This is the inner body of a pneumatic shockwave handpiece. Datum: the valve's face is z = 0, measured downward on the axis.

- Valve: 33 mm across, M3 screws at y ±11, air port at x −9.5, wires at x 9.5.
- Rear cap: M36×1, 7 mm long, from z 0; its skirt, 37 mm bore, reaches down to z 18.
- Magnet and buffer: 10 mm across, 5 mm high together, to be squeezed by 0.4 in the top.
- Guide tube: 8 mm outside, on the axis below them, with a return-air chamber round its lower part.
- Silicone sleeves, 32 mm bore: z 45 to 57 and 111 to 123.
- Grip, which carries the core in the sleeves: from z 43 down, 36 mm bore between them. The visible band stays 0.8 clear of its top, and the M4 stud keeps the core from turning in it.
- Clamping collar: M30×1.5, z 126 to 138. Barrel: M16×1, screwed 18 mm into the lower end at 138.
- On the −y side: M5 hose fitting at x −7.5, z 67; 5 mm wire seal at x 7.5, z 67; M4 stud at x 8, z 77.
- Lamp: 5 mm, on +x at z 30, in a visible 40 mm band.

Air at 6 bar, 70 N along the axis, 21 blows a second. 300 a year.

Nearly everything here shares one axis, so I turn the core from 6061 bar, 138 mm long, and thread it from both ends. Anodising protects the band that shows.

The 8.05 mm bore locates the guide tube. Below z 87 it opens to 15 mm and forms the return chamber. The pocket on top is 4.6 mm deep for the 5 mm stack, which gives the squeeze.

Two 6 mm ways run down from the valve's face to z 70, one for air and one for wires. At 9.5 mm from the axis they leave 2.5 mm of wall to the tube's bore, and they end 17 mm above the chamber. The lamp's hole breaks into the wire way, so it needs no channel of its own.

A flat, milled 10.5 mm from the axis, gives fitting, seal and stud a square face. The body is 32 mm where the sleeves sit, and a step above it stops the upper one.

The model, in build123d:

```python
"""Core. The handpiece's body: only the band with the lamp shows.

Here z points up and the valve's face lies at z = -28: a depth in the brief is -28 minus the z used here.
"""

from build123d import *

NECK_Z = -95
AIR_X = -7.5
WIRES_X = 7.5
AIR_PORT_D = 4.2
WIRE_PORT_D = 5
TURN_STOP, TURN_STOP_SUNK = (8, -10), 5  # the stud that keeps the core from turning in the grip
CAP_BOTTOM = -46
CORE_D, LAMP_Z, GRIP_TOP, NUT_TOP, FLOAT_GAP = 40, -58, -71, -152.5, 0.8  # the core floats in the grip, FLOAT_GAP clear of it
CORE_TOP, CORE_BOTTOM, CORE_BODY_D, CORE_FLAT, CORE_FLAT_ZS, CHANNEL_X, VALVE_SCREW_Y = -28, -166, 32, 10.5, (-110, -88), 9.5, 11
SLEEVES_TOP = -73
SLEEVES_BOTTOM = -151
GRIP_BORE = 36
MAGNET_D = 10
MAGNET_T = 2
BUFFER_T = 3
BUFFER_SQUEEZE = 0.4
GUIDE_D = 8
BUFFER_FACE = CORE_TOP - MAGNET_T - BUFFER_T
GUIDE_TOP = BUFFER_FACE + BUFFER_SQUEEZE
BARREL_THREAD = 16
PITCH = {2.5: 0.45, 3: 0.5, 4: 0.7, 5: 0.8, 6: 1, 8: 1.25, 10: 1.5, 12: 1.75}
X = Vector(1, 0, 0)
Y = Vector(0, 1, 0)
DOWN = (Align.CENTER, Align.CENTER, Align.MAX)


def outline(*corners, plane=Plane.XZ):
    """A closed sketch through corners (u, v); a third number chamfers that corner, a negative one rounds it."""
    with BuildSketch() as sketch:
        with BuildLine():
            Polyline(*[c[:2] for c in corners], close=True)
        make_face()
        for u, v, size in (c for c in corners if len(c) > 2):
            corner = sketch.vertices().sort_by_distance((u, v, 0))[0]
            chamfer(corner, size) if size > 0 else fillet(corner, -size)
    return plane * sketch.sketch


def turn(*corners, axis=Axis.Z, plane=Plane.XZ, mode=Mode.ADD):
    """Revolves a half section, given as (radius, height)."""
    revolve(outline(*corners, plane=plane), axis, mode=mode)


def block(xs, ys, zs, mode=Mode.ADD):
    with Locations((sum(xs) / 2, sum(ys) / 2, sum(zs) / 2)):
        Box(abs(xs[1] - xs[0]), abs(ys[1] - ys[0]), abs(zs[1] - zs[0]), mode=mode)


def holes(at, d, depth, counterbore=None, countersink=None, above=0):
    """Holes that go down from each place. counterbore: (diameter, depth); countersink: its diameter, 90 degrees; above: a start clear of a curved face."""
    with Locations(*[p * Pos(0, 0, above) for p in at]):
        Cylinder(d / 2, depth + above, align=DOWN, mode=Mode.SUBTRACT)
        if counterbore:
            Cylinder(counterbore[0] / 2, counterbore[1] + above, align=DOWN, mode=Mode.SUBTRACT)
        if countersink:
            Cone(d / 2, countersink / 2 + above, (countersink - d) / 2 + above, align=DOWN, mode=Mode.SUBTRACT)


def tapped(at, size, depth, above=0):
    """Blind tapped holes, drilled three pitches deeper than the thread."""
    holes(at, round(size - PITCH[size] + 0.01, 1), depth + 3 * PITCH[size], counterbore=(size, depth), above=above)


def radial(d, count, z, start=None):
    """Places round a cylinder; their z points outward."""
    return [Rot(0, 0, (180 / count if start is None else start) + 360 * k / count) * Pos(d / 2, 0, z) * Rot(0, 90, 0) for k in range(count)]


def frame(origin, x, z):
    return Plane(origin, x_dir=x, z_dir=z).location


def arm_face(y, x=0, z=0):
    """A place on the core's -y side, z above NECK_Z; its own z points outward, toward -Y."""
    return frame((x, y, NECK_Z + z), X, -Y)


r, body, band_end, bore, pocket = CORE_D / 2, CORE_BODY_D / 2, GRIP_TOP + FLOAT_GAP, GUIDE_D / 2 + 0.025, MAGNET_D / 2 + 0.1
with BuildPart() as core:
    turn((bore, GUIDE_TOP), (pocket, GUIDE_TOP), (pocket, CORE_TOP, 0.2), (18, CORE_TOP, 0.7), (18, CORE_TOP - 7), (17.2, CORE_TOP - 7), (17.2, CORE_TOP - 10), (18.4, CORE_TOP - 10), (18.4, CAP_BOTTOM), (r, CAP_BOTTOM, 0.3),
         (r, band_end), (GRIP_BORE / 2, band_end), (GRIP_BORE / 2, SLEEVES_TOP, 0.3), (body, SLEEVES_TOP), (body, SLEEVES_BOTTOM, 0.3), (13.8, SLEEVES_BOTTOM), (13.8, NUT_TOP - 1.5), (15, NUT_TOP - 1.5), (15, CORE_BOTTOM, 1),
         (8, CORE_BOTTOM), (8, CORE_BOTTOM + BARREL_THREAD + 4), (7.5, CORE_BOTTOM + BARREL_THREAD + 4), (7.5, -115), (bore, -115))
    block((-body, body), (-body - 1, -CORE_FLAT), CORE_FLAT_ZS, Mode.SUBTRACT)
    holes([Pos(x, 0, CORE_TOP) for x in (-CHANNEL_X, CHANNEL_X)], 6, CORE_TOP - NECK_Z + 3)  # air and wires
    for x, d in ((AIR_X, AIR_PORT_D), (WIRES_X, WIRE_PORT_D)):
        holes([arm_face(-CORE_FLAT, x)], d, CORE_FLAT - 1)
        with Locations(arm_face(-1, x)):  # the drill's point
            Cone(0, d / 2, 0.3 * d, align=DOWN, mode=Mode.SUBTRACT)
    holes([arm_face(-CORE_FLAT, AIR_X)], 5, 6)  # M5, for the fitting
    tapped([arm_face(-CORE_FLAT, *TURN_STOP)], 4, TURN_STOP_SUNK + 1.5)
    tapped([Pos(0, y, CORE_TOP) for y in (-VALVE_SCREW_Y, VALVE_SCREW_Y)], 3, 7)
    holes(radial(CORE_D, 1, LAMP_Z, 0), 5, 9, above=0.2)

result = core.part
```
